This is the back of a toy robot's head, and it also carries the eye mechanism's springs. Seam y = 0, rear positive, z from the floor; 40,000 a year.

- Front half: 1.3 mm lip; 5.8 mm bosses ending at (±45.5, -15, 283) and (±44, -15, 227), 2.9 mm screws from here.
- Body collar: top z 200.5, 1.5 mm wall, 17 mm hole; hold against a 70 N lift, reaching at most 12 mm down.
- Ear stems: 12.2 mm, x axis at z 255.
- Push block: 23.5 × 16 mm, upright through the crown (z 302.3) on x = y = 0. It must stop when its foot comes down to z 277. Its return spring, 9.4 mm diameter, stands at that level and pushes with up to 6 N; a blade 2 mm in x and 7.4 in y passes down inside it.
- Detent leaf: 0.3 mm strip at x = -7, rear face y 13.3, a 2.2 mm screw at z 220 and an upright slot 1 × 3.6 at z 214. It may not twist.

The push block's spring needs a whole floor, and a shelf split by the seam could part under it. So the shelf belongs to this shell alone and reaches 4.8 mm past the seam. A slot, open to the front, lets the blade through. A rib under the shelf supports it, since it also ends the stroke.

The shell is PP, injection moulded to the rear with a 1.5 mm wall, tough enough to be dropped.

- The leaf is screwed to a 4.6 mm boss. A 0.75 mm blade beside it enters the leaf's slot and stops it twisting.
- A rebate takes the front's lip.
- Four wells of 6.2 mm hide the screw heads, and cups below them centre the front's bosses.
- Half of a closed neck tube, with a 22 mm flange behind the collar's wall, resists lifting.
- Half-round seats of 12.6 mm carry the ears.
- Two ribs guide the push block with 0.2 mm play.

CAD program (CadQuery, mm):

```python
"""Head rear."""

import math
import cadquery as cq

WALL = 1.5  # of all shells
DRAFT, RIB_DRAFT = 1, 0.55
SLOPE, RIB_SLOPE = math.tan(math.radians(DRAFT)), math.tan(math.radians(RIB_DRAFT))
GAP = 0.3  # between mouldings that move on each other
RIB = 0.75  # at its free edge
LIP_H, LIP_T = 1.3, 0.72  # round the seam of each front shell
FRONT, REAR = -1, 1
EYE_Z = 255
NECK_Z = 200.5
JOURNAL_D = 17
JOURNAL_L = 12
FLANGE_D = 22
FLANGE_T = 1.8
BOSS_D, CLEAR_D, WELL_D, WELL_FLOOR = 5.8, 3.2, 6.2, 2
SMALL_BOSS_D = 4.6
SMALL_PILOT_D = 1.8
HEAD_SCREWS = [(sign * x, y, z) for x, y, z in ((45.5, -15, 283), (44, -15, 227)) for sign in (-1, 1)]  # where boss and well meet
HEAD_W = 127
SKULL_HALF = [(15, 205, 298.8, 43.5, 33, 3), (28, 207.8, 297.7, 42.3, 32.7, 3), (43, 214.5, 294, 39.3, 31.7, 2.9), (51, 219.5, 290.3, 36.2, 30, 2.8),
              (57, 224.3, 286, 32.3, 27.8, 2.6), (61.5, 229.5, 280.7, 27, 24.7, 2.3), (HEAD_W / 2, 233.5, 276.5, 22, 21.5, 2.1)]
SKULL = [*((-x, *rest) for x, *rest in SKULL_HALF[::-1]), (0, 204, 299.2, 44, 33, 3), *SKULL_HALF]  # along x
CROWN_Z = 302.3
CROWN = [(z, -half, half, deep, deep, 3.8) for z, half, deep in ((292, 21, 16), (299, 19, 14.3), (301.3, 17.5, 13.1), (CROWN_Z, 15.5, 11.5))]  # along z
NECK = [(z, -r, r, r, r, 2) for z, r in ((NECK_Z + GAP, 24.2), (202, 25), (208, 25), (218, 25))]  # along z
STEM_D = 12
CAM_X = -7
LEAF_T = 0.3
LEAF_Y = 13
LEAF_SLOT_Z = 214
LEAF_SCREW_Z = 220
PLUNGER_W = 23.5
PLUNGER_D = 16
SHELF_Z = 277
SHELF_W = 11
SHELF_T = 1
GUIDE_X = 5
GUIDE_PLAY = 0.2
STEM_W = 7.4
STEM_T = 2
SPRING_D = 9.4


def running(steps):
    """The running total of the steps, from 0."""
    run = [0]
    for step in steps:
        run.append(run[-1] + step)
    return run


def smooth(rows, count):
    """So many rows at even steps, on curves that pass through the given ones."""
    steps = [math.hypot(b[0] - a[0], max(abs(v - u) for u, v in zip(a[1:4], b[1:4]))) for a, b in zip(rows, rows[1:])]
    rates = [[(v - u) / h for u, v in zip(a, b)] for a, b, h in zip(rows, rows[1:], steps)]

    def blend(p, q, g, h):
        v = (p * h + q * g) / (g + h)
        return math.copysign(min(abs(v), 2.5 * abs(p), 2.5 * abs(q)), v)

    slopes = [rates[0], *([blend(p, q, g, h) for p, q in zip(a, b)] for a, b, g, h in zip(rates, rates[1:], steps, steps[1:])), rates[-1]]
    run, out = running(steps), []
    for i in range(count):
        s = run[-1] * i / (count - 1)
        k = min(sum(v <= s for v in run), len(steps)) - 1
        t, h = (s - run[k]) / steps[k], steps[k]
        out.append([(1 + 2 * t) * (1 - t) ** 2 * a + t * (1 - t) ** 2 * h * p + t * t * (3 - 2 * t) * b + t * t * (t - 1) * h * q
                    for a, b, p, q in zip(rows[k], rows[k + 1], slopes[k], slopes[k + 1])])
    return out


def rolled(rows, inset):
    """The rows that a ball of radius inset leaves as it rolls inside the given ones."""
    fine, out = smooth(rows, 900), []
    first, last = rows[0][0] + inset, rows[-1][0] - inset
    for k in range(31):
        s = first + (last - first) * (1 - math.cos(math.pi * k / 30)) / 2
        near = [(r, math.sqrt(inset ** 2 - (r[0] - s) ** 2)) for r in fine if abs(r[0] - s) < inset]
        edges = [sign * min(sign * r[i] - lift for r, lift in near) for i, sign in ((1, -1), (2, 1), (3, 1))]
        out.append([s, *edges, max(near, key=lambda pair: pair[1])[0][4]])
    return out


def section(row, side, along, past, tilt):
    """Half a superellipse on one side of the seam; it leans in by the draft and starts a little past the seam."""
    station, low, high, depth, power = row
    half, depth, lean = (high - low) / 2, depth + past, 1.3 * SLOPE

    def point(across, out):
        across, out = (low + high) / 2 + across, out - past
        if along == "z":
            return cq.Vector(across, side * out, station + tilt * out)
        return cq.Vector(station + tilt * out, side * out, across)

    turns = [k * math.pi / 400 for k in range(401)]
    rise = [depth * math.sin(t) ** (2 / power) if 0 < k < 400 else 0 for k, t in enumerate(turns)]
    fine = [point((half - lean * (r - past)) * math.copysign(abs(math.cos(t)) ** (2 / power), math.cos(t)), r) for t, r in zip(turns, rise)]
    run = running((b - a).Length for a, b in zip(fine, fine[1:]))
    points = [fine[0]]
    for k in range(1, 12):
        s = run[-1] * k / 12
        i = sum(v <= s for v in run) - 1
        points.append(fine[i] + (fine[i + 1] - fine[i]) * ((s - run[i]) / (run[i + 1] - run[i])))
    points.append(fine[-1])
    ways = [(point(-lean, way) - point(0, 0)).normalized() * (run[-1] / 12) for way in (1, -1)]
    curve = cq.Edge.makeSpline(points, tangents=ways, parameters=list(range(13)), scale=False)
    return cq.Wire.assembleEdges([curve, cq.Edge.makeLine(points[-1], points[0])])


def sculpt(rows, side, along, inset=0, past=0.5):
    """The front or rear half of a smooth body, lofted through its rows; its flat ends have draft too."""
    middle, reach = (rows[0][0] + rows[-1][0]) / 2, (rows[-1][0] - rows[0][0]) / 2
    rows = [(*r[:3], r[3] if side == FRONT else r[4], r[5]) for r in rows]
    rows = smooth(rolled(rows, inset) if inset else rows, 25 if reach > 45 else 15)
    wires = [section(r, side, along, past + 0.11 * inset, 0.7 * SLOPE * (middle - r[0]) / reach) for r in rows]
    return cq.Workplane(obj=cq.Solid.makeLoft(wires))


def turned(corners, at):
    """A profile of (radius, station), turned about the y axis through at."""
    return cq.Workplane("XY", origin=at).polyline(corners).close().revolve(360, (0, 0, 0), (0, 1, 0))


def past_seam(side, at=0):
    """All that lies on the other half's side of the seam."""
    return cq.Workplane("XY").box(400, 100, 500, centered=False).translate((-200, at - 100 * (side == REAR), -50))


def head_skin(side, inset=0):
    """The outside of a head half, or the face that lies inset under it."""
    return (
        sculpt(SKULL, side, "x", inset)
        .union(sculpt(CROWN, side, "z", inset, 0.8))
        .union(sculpt(NECK, side, "z", inset, 1.1))
        .cut(past_seam(side))
    )


def rebate(room=0.15):
    """The rebate that takes in the lip of the front shell."""
    rim = head_skin(FRONT, WALL - LIP_T - 0.06).faces(">Y").val().outerWire()
    return cq.Workplane(obj=cq.Solid.extrudeLinear(rim.translate(cq.Vector(0, -1, 0)), [], cq.Vector(0, LIP_H + 1 + room, 0)))


def boss(at, d, pilot):
    """A tube from its top at `at` to the wall, with a lead-in for its screw."""
    taper = 40 * RIB_SLOPE
    return turned([(pilot / 2 - taper, 40), (pilot / 2, 0.4), (pilot / 2 + 0.3, 0), (d / 2, 0), (d / 2 + taper, 40)], at)


def well(at, wall=0):
    """The hollow in a rear shell down which a screw goes; with a wall, the tube round it, which cups its boss."""
    r, floor = WELL_D / 2 + wall, WELL_FLOOR - 2.7 * wall
    return turned([(0, floor), (r, floor), (r + 40 * SLOPE, 60), (0, 60)], at)


def screw_way(at):
    """The well, the hole in its floor and the cup for the boss."""
    cup = turned([(0, -3), (BOSS_D / 2 + 0.25, -3), (BOSS_D / 2 + 0.1, 0), (CLEAR_D / 2, 0), (CLEAR_D / 2, 3), (0, 3)], at)
    return well(at).union(cup)


def rib(x0, x1, z0, z1, start):
    """A rib or shelf along the draw, from its free edge near the seam to the wall."""
    length = 62 - start
    growth = 2 * length * RIB_SLOPE
    return (
        cq.Workplane("XZ", origin=((x0 + x1) / 2, start, (z0 + z1) / 2))
        .rect(x1 - x0, z1 - z0)
        .workplane(offset=-length)
        .rect(x1 - x0 + growth, z1 - z0 + growth)
        .loft(ruled=True)
    )


def journal():
    """The neck's rear half: a closed tube that enters the torso, with a flange behind the wall."""
    r, top, end = JOURNAL_D / 2, NECK_Z - WALL - 0.35, NECK_Z - JOURNAL_L
    profile = (
        cq.Sketch()
        .polygon([(0, end), (1, end), (r, end + 0.15), (r, top - FLANGE_T), (FLANGE_D / 2, top - FLANGE_T + 0.1), (FLANGE_D / 2, top - 0.1), (r, top),
                  (r, NECK_Z + WALL), (0, NECK_Z + WALL), (0, end)])
        .vertices(">X").fillet(0.4)
        .reset()
        .vertices(cq.selectors.NearestToPointSelector((r, end + 0.15, 0))).fillet(0.5)
        .reset()
    )
    return (
        cq.Workplane("XZ")
        .placeSketch(profile)
        .revolve(360, (0, 0, 0), (0, 1, 0))
        .rotate((0, 0, 0), (0, 0, 1), 37)
        .cut(past_seam(REAR))
    )


def journal_bore():
    r, floor = JOURNAL_D / 2 - WALL, NECK_Z - JOURNAL_L + WALL
    return (
        cq.Workplane("XZ")
        .polyline([(0, floor), (1, floor), (r, floor + 0.15), (r, NECK_Z + 4), (0, NECK_Z + 4)])
        .close()
        .revolve(360, (0, 0, 0), (0, 1, 0))
        .rotate((0, 0, 0), (0, 0, 1), 37)
    )


# what ribs and bosses may fill: the inside of the half shell, and what lies past its seam
within = head_skin(REAR, WALL - LIP_T).union(past_seam(REAR, 0.4))

# wall, rebate, neck journal, ear seats, and two ribs that guide the plunger
foot, guide_y = SHELF_Z - SHELF_T / 2, PLUNGER_D / 2 + GUIDE_PLAY
guides = rib(-GUIDE_X - RIB / 2, -GUIDE_X + RIB / 2, foot, CROWN_Z, guide_y).union(
    rib(GUIDE_X - RIB / 2, GUIDE_X + RIB / 2, foot, CROWN_Z, guide_y)
)
ear_seats = cq.Workplane("YZ", origin=(-70, 0, EYE_Z)).circle(STEM_D / 2 + GAP).extrude(140)
plunger_slot = (
    cq.Workplane("XY", origin=(0, 0, CROWN_Z - 2.5))
    .box(PLUNGER_W + 2 * GAP, PLUNGER_D + 2 * GAP, 3.5, centered=(True, True, False))
    .edges("|Z").fillet(0.5 + GAP)
)
head = (
    head_skin(REAR)
    .union(journal())
    .cut(head_skin(REAR, WALL))
    .cut(rebate())
    .cut(journal_bore())
    .cut(ear_seats)
    .union(guides.intersect(within))
    .cut(plunger_slot)
)

# the screw wells, the seat for the detent leaf
seat, top, slot, slot_end = LEAF_Y + LEAF_T, SHELF_Z - 0.1, STEM_T / 2 + GUIDE_PLAY, STEM_W / 2 + GUIDE_PLAY
stem_slot = (
    cq.Workplane("XY", origin=(0, 0, top - 3))
    .polyline([(slot + 1.2, -6), (slot + 0.1, -3.5), (slot, slot_end), (-slot, slot_end), (-slot - 0.1, -3.5), (-slot - 1.2, -6)])
    .close()
    .extrude(6)
    .edges("|Z and >Y").fillet(0.5)
)
shelf = (
    rib(-SHELF_W / 2 - 0.3, SHELF_W / 2 + 0.3, top - SHELF_T, top, -SPRING_D / 2 - 0.1)
    .cut(stem_slot)
    .union(rib(-RIB / 2, RIB / 2, top - 6, top - SHELF_T / 2, slot_end + 0.1))
)
head = head.union(shelf.intersect(within))

leaf_boss = boss((CAM_X, seat, LEAF_SCREW_Z), SMALL_BOSS_D, SMALL_PILOT_D)
blade = rib(CAM_X - RIB / 2, CAM_X + RIB / 2, LEAF_SLOT_Z - 1.2, LEAF_SCREW_Z - 1.8, seat - 2)  # it keys the leaf by its slot
blade = blade.cut(
    cq.Workplane("XY")
    .box(4, 3.05, LEAF_SCREW_Z - LEAF_SLOT_Z - 1.2, centered=False)
    .translate((CAM_X - 2, seat - 3, LEAF_SLOT_Z + 1.2))
)
head = head.union(blade.union(leaf_boss).intersect(within))

for at in HEAD_SCREWS:
    head = head.union(well(at, 1.3).intersect(within))
for at in HEAD_SCREWS:
    head = head.cut(screw_way(at))

result = head
```
